This is the front wall of a classroom robot's box-shaped head, 70 mm wide. Pupils glue the head together, but its floor must come off again.

What it meets, from the middle of the wall's bottom edge, in mm:
- Side walls, 3 thick, flush with the head's sides. Their fingers, 6.5 high, reach through to the front face, centred 15 and 38 up.
- Roof, 3 thick, its underside 53 up, glued. Notches 8.1 wide at 16 each side of the middle.
- Floor, 3 thick, its top at 0, removable. Notches 8.2 wide at the same places.
- An ultrasonic ranger may be added later. Its two cans, 16 across and 26 apart, look out 30.5 up. Until then the openings are the robot's eyes.

Loads are only those of handling. 400 a year, with no money for tooling.

A flat wall with finger joints suits laser-cut 3 mm MDF: it glues well and needs no tool. At 3 mm the tabs fill the roof's thickness and end flush.

The panel is 70 x 53, with two 8 mm tabs above and two below. The lower ones enter a floor that comes off, so their corners have 0.5 mm chamfers to find the notches. The side notches are 6.6 high, 0.1 over the fingers, which leaves room for glue.

The eyes are 25 and 18 mm across, 27 apart and 30.5 up. The smaller one decides whether the ranger fits: its centre lies 0.5 outside the can's, and the radius is 1 mm larger, so 0.5 mm remains at the tightest point. Between the eyes 5.5 mm of wood is left, and about 6.5 between the large eye and the nearest side notch.

The part in build123d (millimetres):

```python
"""Face panel."""

from build123d import *

SHEET = 3
GLUE_PLAY = 0.1  # a glued finger in its notch
TAB_LEAD = 0.5
HEAD_W = 70
WALL_H = 53
HEAD_TAB = 8
FACE_TAB_X = 16
CORNER_TAB, CORNER_TAB_INSET = 6.5, 15
BIG_EYE_D, SMALL_EYE_D, EYE_X, EYE_H = 25, 18, 13.5, 30.5


def end_wall():
    """Outline of the face, standing on y = 0: tabs above and below, notches for the side walls."""
    with BuildSketch() as wall:
        with Locations((0, WALL_H / 2)):
            Rectangle(HEAD_W, WALL_H)
            with GridLocations(2 * FACE_TAB_X, 0, 2, 1):
                Rectangle(HEAD_TAB, WALL_H + 2 * SHEET)
            with GridLocations(HEAD_W - SHEET, WALL_H - 2 * CORNER_TAB_INSET, 2, 2):
                Rectangle(SHEET, CORNER_TAB + GLUE_PLAY, mode=Mode.SUBTRACT)
        chamfer(wall.vertices().group_by(Axis.Y)[0], TAB_LEAD)
    return wall.sketch


with BuildPart() as face:
    extrude(end_wall(), amount=SHEET)
    with Locations((-EYE_X, EYE_H)):
        Hole(BIG_EYE_D / 2)
    with Locations((EYE_X, EYE_H)):
        Hole(SMALL_EYE_D / 2)

result = face.part
```
